We need the single point by which a truck crane's hook lifts a complete generator set of up to 1,200 kg, 400 pieces a year. It stands at the middle of a cross beam whose 4.76 mm web is 160 mm wide but flat only over the middle 132.5 mm, with a stiffening rib below the web running from leg to leg; roof halves on both sides leave a trough 160 mm wide, and nothing may stand above their tops, 95.24 mm over the web. The pull is 1,200 x 9.81 = 11.8 kN upward, doubled once for a proof lift, and the eye stays out in the rain.

The whole set hangs on this piece, so it is one thick plate without a bend or joint of its own: 15.88 mm S355, laser-cut, welded to the beam and painted with it.

The plate stands across the beam, directly over the rib, so the pull goes through the web into the rib and does not bend the web. Its foot is 128 mm long, which keeps it on the 132.5 mm flat and off the bends.

From the foot the sides taper to a round crown of 42 mm radius, whose top is level with the roofs. The hook's hole is 45 mm in diameter and leaves at least 42 - 22.5 = 19.5 mm of metal around it. Two such sections carry 11,800 / (2 x 19.5 x 15.88) = 19 MPa, and 38 MPa in the proof lift.

The model, in build123d:

```python
"""Lifting eye."""

from build123d import *

CUT = Mode.SUBTRACT
PLATE = 4.76
HEIGHT = 1250
EAVES = 1150
POST_W = 160
EYE_T = 15.88
ROOF_H = HEIGHT - EAVES

half, crown, centre = POST_W / 2 - 16, 42, ROOF_H - PLATE - 42
with BuildPart() as part:
    with BuildSketch(Plane.XZ):
        Polygon((-half, 0), (half, 0), (half, 8), (crown * 0.88, centre + crown * 0.47), (-crown * 0.88, centre + crown * 0.47), (-half, 8), align=None)
        with Locations((0, centre)):
            Circle(crown)
            Circle(22.5, mode=CUT)
    extrude(amount=EYE_T / 2, both=True)

result = part.part
```
